Twelve screws clamp a robot's cast aluminium arm to its shoulder drive, and the joint holds by friction alone. The screws' heads would sink into the casting, so something must spread their load.

- Screws: M10 × 40, class 12.9, on an 82 mm circle, tightened to 38 kN each. Heads are 16 mm across.
- They bear on the floor of a round pocket, 104 mm in diameter. The floor is a 20 mm web of A356-T6 with 11 mm holes.
- At least 15 mm of thread must stay engaged in the drive beyond the web.
- Pressure on the aluminium: no more than 150 MPa.
- The pocket is closed by a cap and stays dry.
- Quantity: 300 a year.

An M10 head over an 11 mm hole bears on only 106 mm². At 38 kN that is 358 MPa, far too much for the casting. Single washers could be forgotten or mixed up, so one ring serves all twelve screws.

The ring is 101 mm outside, which drops into the 104 mm pocket with 1.5 mm all round, and 61 mm inside. Less its twelve 11 mm holes it covers about 3950 mm². The total of 456 kN then presses on the aluminium with 115 MPa on average.

It is 4 mm thick. The screws keep 40 − 20 − 4 = 16 mm of thread; a 6 mm ring would leave 14. C45 stands the pressure under the heads better than soft sheet.

A flat ring with plain holes needs only laser cutting. Tumbling takes off the burrs, which would otherwise hold it off the web, and blackening adds no thickness that could settle and loosen the screws.

CAD program (CadQuery, mm):

```python
"""Shoulder bolt ring."""

import cadquery as cq

CLEAR = {3: 3.4, 4: 4.5, 5: 5.5, 6: 6.6, 8: 9, 10: 11}
BOLT_RING = (20, 4)  # width and thickness; steel, to spread the load of the screws' heads on the casting

bolts = (82, 12, 10)  # bolt circle (diameter, count, thread)
size = BOLT_RING

width, thick = size
result = (
    cq.Workplane("XY")
    .circle((bolts[0] + width - 1) / 2)
    .circle((bolts[0] - width - 1) / 2)
    .extrude(thick)
    .faces(">Z")
    .workplane(origin=(0, 0, thick))
    .polarArray(bolts[0] / 2, 180 / bolts[1], 360, bolts[1])
    .hole(CLEAR[bolts[2]])
)
```
